A marking gantry stands over a pallet line on two main posts. This member ties them together below the line.

- The posts are 76.2 mm square T-slot profile, with facing sides 914.4 mm apart. Each side has two slots, 38.1 mm apart.
- Fastener plates in those slots hold each end with four M8 screws on a 38.1 x 38.1 mm square, centred on the post.
- Below, a gusset at each end needs two M8 fixings 57 mm from the post's face, 38.1 mm apart.
- On top, a plate needs four M8 fixings on a 38.1 mm square, centred 861.9 mm from the first post's face.
- Accelerating the axis puts 90 N on the frame along this member, 1,171 mm above the floor. This member's centre is 519 mm above the floor.
- Indoor use; 10 a year.

The posts' own T-slot profile answers most of the list. Its slots are 38.1 mm apart, so gussets and top plate fasten anywhere along it without a drilled hole, and its four core holes already lie on the end screws' square. I saw 6063 profile to 914.4 mm and tap the cores M8, 25 mm deep, from both ends in a jig. Ten a year needs nothing more.

If this rail alone kept the frame square, with the posts free to tilt on their feet, the moment would be 90 N x 1.171 m = 105 N m, or 53 N m at each end. Over screw rows 38.1 mm apart that is about 1,400 N per row, 700 N per screw, which is light work for M8.

The saw cut matters most: the end faces set the posts' distance and squareness.

CAD program (CadQuery, mm):

```python
"""Cross rail, drawn standing on end: z runs along it from the first post's face, and x points up once it is fitted."""

import cadquery as cq

TAP_DRILL = {3: 2.5, 4: 3.3, 5: 4.2, 6: 5, 8: 6.8, 10: 8.5, 16: 14}


def pair(half, middle=0):
    return [middle - half, middle + half]


def mirrored(half):
    """A symmetric outline from its right half."""
    return half + [(-a, b) for a, b in reversed(half)]


PROFILE, PROFILE_R = 76.2, 3
FACE, SLOT = PROFILE / 2, PROFILE / 4
SLOTS = pair(SLOT)
LIP = 3
T_SLOT = [(4.1, 0), (4.1, -LIP), (10, -LIP), (10, -6), (4, -12)]
SLOT_LINE = [(6.5, 0), (7.5, -0.6), (8.5, 0)]  # a fine groove on each side of a slot
PROFILE_VOID = [(12.5, 0), (12.5, 24.4), (6, 30.9), (6, 34.6)]
CROSS_LENGTH = 914.4
THREAD, THREAD_LENGTH = 8, 25


def core_cylinders(z, diameter, length):
    """Cylinders on the four cores of the profile, from height z."""
    return (
        cq.Workplane("XY", origin=(0, 0, z))
        .rarray(2 * SLOT, 2 * SLOT, 2, 2)
        .circle(diameter / 2)
        .extrude(length)
    )


length = CROSS_LENGTH

# One T-slot with its two grooves
slot = (
    cq.Workplane("XY")
    .polyline(mirrored(T_SLOT)).close()
    .polyline(SLOT_LINE).close()
    .polyline([(-a, b) for a, b in reversed(SLOT_LINE)]).close()
    .extrude(length)
)
void = cq.Workplane("XY").polyline(mirrored(PROFILE_VOID)).close().extrude(length)

bar = cq.Workplane("XY").rect(PROFILE, PROFILE).extrude(length).edges("|Z").fillet(PROFILE_R)
for turn in (0, 90, 180, 270):
    for s in SLOTS:
        bar = bar.cut(slot.translate((s, FACE, 0)).rotate((0, 0, 0), (0, 0, 1), turn))
    bar = bar.cut(void.rotate((0, 0, 0), (0, 0, 1), turn))

# Core bores, threaded at both ends
bar = (
    bar.cut(core_cylinders(0, TAP_DRILL[THREAD], length))
    .cut(core_cylinders(0, THREAD, THREAD_LENGTH))
    .cut(core_cylinders(length, THREAD, -THREAD_LENGTH))
)

result = bar
```
